Two fisheye cameras look out of a drone's tail cover, and must come off with that cover in a fixed relation to each other. This part carries them. Distances are aft of the two cover screws and out from the centreline; heights are above the deck.

- 2 mm tapping screws, 16.5 mm out, rise from 6 mm deck seats into the cover's 4 mm posts, which end 1.2 mm up.
- Camera backs, 7 x 7 mm: centres 16.4 aft, 18.2 out, 6.9 up, facing 45° outward. Each camera weighs 1 g. Its 8.2 mm barrel stands in an 8.4 mm ring, which is bonded into the cover and too narrow for the camera's body.
- A circuit board 27 mm wide lies between, its top 3.3 up, with connectors on it. It stays on the aircraft.
- A wire guard on each side, 24.2 to 25.9 out and starting 0.9 ahead of the screws, ends level with the deck and must be held down.
- The port flap's tether, 8 mm wide, runs 9.45 up. Its 11 mm head, 20 to 21.6 aft, must not drop.
- 25,000 a year.

Both cameras have to keep their aim when the cover comes off, so I join them in one rigid piece. Die-cast A380 gives thin, stiff walls straight from the tool; only the two 2.2 mm screw holes are drilled.

Each side has a foot 1.2 mm thick, which fills the space between deck and post, so the cover's own screws clamp it. With these screws out, the two barrels, which point 90° apart in their rings, keep the bracket in the cover. An upright pad stands behind each camera for bonding; its draft takes it from 6.8 mm wide and 1.6 mm thick at the deck to 6.5 and 1.3 mm at the top. A lobe of the foot runs out to 25.8 mm and lies over the front end of the wire guard.

The board stays behind, so the link between the sides is a bridge above it: 1 mm thick, with its underside 8.35 mm over the deck. The legs' inner faces lean 3.5° to release the core under the bridge, and still clear the board's edge by 0.4 mm. A tongue runs aft from the bridge, 0.1 mm under the tether, and keeps its head up.

The model, in CadQuery:

```python
"""Tail bracket.

x points to the tail, y to the aircraft's right, z up, all from the aircraft's origin: the cover screws are at x = 45, and the deck's seats at z = 75.6.
"""

import math
import cadquery as cq


def tan(degrees):
    return math.tan(math.radians(degrees))


SHUT_OFF = 3.5  # the lean of edges along which a mould's halves shut on each other
GUARD_BACK = 25.9
DECK = 75.6  # top of the seats on the upper deck
TAIL_SCREW = (45, 16.5)
TAIL_EYE = cq.Plane(origin=(66, 22.8, 82.5), xDir=(0, 0, 1), normal=(1, 1, 0))
EYE_DEPTH = 6.5
FLAP_TOP = 85.7
STRAP_HALF = 4
STRAP = 0.6

TAIL_POST = DECK + 1.2


def eye_pad(eye, foot):
    """The upright that a fisheye is bonded to."""
    at = cq.Plane(origin=(eye.origin.x, eye.origin.y, foot), xDir=eye.zDir, normal=(0, 0, 1))
    height = eye.origin.z + 3 - foot
    thickness, width = 1.64, 6.8
    lean = 2 * height * tan(1)
    return (
        cq.Workplane(at)
        .center(-EYE_DEPTH - 1.6 + thickness / 2, 0)
        .rect(thickness, width)
        .workplane(offset=height)
        .rect(thickness - lean, width - lean)
        .loft(ruled=True)
    )


BRIDGE_TOP = FLAP_TOP - STRAP - 0.15


def tail_bridge():
    """In plan. It passes over the port board, so that bracket and cameras lift off with the cover; its tongue keeps the flap's tether in."""
    half = [(58.2, 14.6), (62.8, 14.6), (62.8, STRAP_HALF + 4), (69.6, STRAP_HALF + 1)]
    return (
        cq.Workplane("XY", origin=(0, 0, BRIDGE_TOP - 1))
        .polyline(half + [(x, -y) for x, y in reversed(half)])
        .close()
        .extrude(1)
        .edges("|Z")
        .edges(cq.selectors.BoxSelector((62, -9, BRIDGE_TOP - 2), (70, 9, BRIDGE_TOP + 1)))
        .fillet(1)
    )


def tail_bracket_casting():
    x, y = TAIL_SCREW

    corners = [
        (x - 2.8, y - 2.4, 2),
        (63, y - 2.4, 0),
        (63.6, 15.6, 0.4),
        (58.8, 20.4, 0.6),
        (x + 0.8, y + 2.9, 0.6),
        (x + 0.8, GUARD_BACK - 0.1, 0.6),
        (x - 2.8, GUARD_BACK - 0.1, 1.5),
    ]
    foot = (
        cq.Workplane("XY", origin=(0, 0, DECK))
        .polyline([(u, v) for u, v, r in corners])
        .close()
        .extrude(TAIL_POST - DECK)
    )
    for u, v, r in corners:
        if r:
            middle = (u, v, (DECK + TAIL_POST) / 2)
            foot = foot.edges("|Z").edges(cq.selectors.NearestToPointSelector(middle)).fillet(r)

    front = y - 2.4
    top_front = front - (BRIDGE_TOP - DECK) * tan(SHUT_OFF)
    leg = (
        cq.Workplane("XY", origin=(0, 0, DECK))
        .polyline([(58, front), (63, front), (63, 15.7), (58, 15.7)])
        .close()
        .workplane(offset=BRIDGE_TOP - DECK)
        .polyline([(58.2, top_front), (62.8, top_front), (62.8, 15.5), (58.2, 15.5)])
        .close()
        .loft(ruled=True)
    )

    side = foot.union(leg).union(eye_pad(TAIL_EYE, DECK))
    return tail_bridge().union(side).union(side.mirror("XZ"))


x, y = TAIL_SCREW
screw_holes = (
    cq.Workplane("XY", origin=(0, 0, DECK))
    .pushPoints([(x, y), (x, -y)])
    .circle(2.2 / 2)
    .extrude(TAIL_POST - DECK)
)
bracket = tail_bracket_casting().cut(screw_holes)

result = bracket
```
